Please design the holder that carries a laser engraver's focusing lens and sets its height.

The lens is 12 mm across and 2 mm thick, and focuses 50.8 mm below its underside. A ring with an M14 x 1 thread presses it up from below. The holder screws into a head plate, 4 mm thick and tapped M18 x 1, whose top face is the datum. The bed lies 62.5 mm below it. A 4 mm thick lock nut runs on the same thread, under the plate.

At the lowest setting the focus is on the bed. From there the holder must rise 6 mm, into a recess 18.5 mm wide and 6 mm deep above the plate. The user turns it by hand, and takes it out to clean the lens. The beam is about 4 mm across; keep 10 mm clear for it, with nothing but metal in its way. Smoke and dust are present. Yearly need: 1,500.

At the lowest setting the lens's underside must be 62.5 − 50.8 = 11.7 mm below the plate's top. I let the holder end flush with that face, so nearly all 4 mm of the plate's thread is engaged.

The M18 x 1 thread is 14 mm long: 4 mm for the plate, 4 mm for the nut and 6 mm to rise. One turn is 1 mm of focus. Below it, a collar 22 mm across and 5 mm high gives the fingers a hold.

Inside, a 10 mm bore ends in a shoulder that locates the lens's top face. The seat is 12.2 mm wide, and 8 mm of M14 thread below it takes the ring. The thinnest wall, at the relief under the outer thread, is 1.3 mm.

It is turned from 6061 aluminium bar and anodised. The outer thread is cut first; then shoulder, seat and lens thread are cut together from the other end, so that the lens sits square.

The model, in CadQuery:

```python
"""Lens holder. About the underside of the lens. Turned in the head plate by its collar, whose knurl isn't drawn, it sets the focus; a nut locks it."""

import cadquery as cq

THICK = 2
DECK_Z = 90
BEAM_Z = 130
PORTS = (10, 30)  # heights above the underside of the gantry's beam; the carriage's wheels run at the second
WHEEL_Z, RACE = BEAM_Z + PORTS[1], 11
HEAD_Z = WHEEL_Z - RACE / 2
BED_Z = DECK_Z + THICK
FOCUS = 50.8
HOLDER_THREAD = 18
LENS_THREAD = 14
HEAD_BORE = 10
LENS = (12, 2)
HOLDER_ENDS = (-9.3, HEAD_Z - BED_Z - FOCUS)


def turned(*outline):
    """A round piece from its half section of (radius, z)."""
    return cq.Workplane("XZ").polyline(outline).close().revolve(360, (0, 0, 0), (0, 1, 0))


(low, top), r, inner, seat = HOLDER_ENDS, HOLDER_THREAD / 2, LENS_THREAD / 2, LENS[0] / 2 + 0.1
outside = [(11, low), (11, low + 5), (r - 0.7, low + 5), (r - 0.7, low + 7), (r, low + 7), (r, top - 0.6), (r - 0.6, top)]
inside = [(HEAD_BORE / 2, top), (HEAD_BORE / 2, LENS[1]), (seat, LENS[1]), (seat, 0.5), (inner - 0.5, 0.5), (inner - 0.5, -1.3), (inner, -1.3), (inner, low)]

result = turned(*outside, *inside)
```
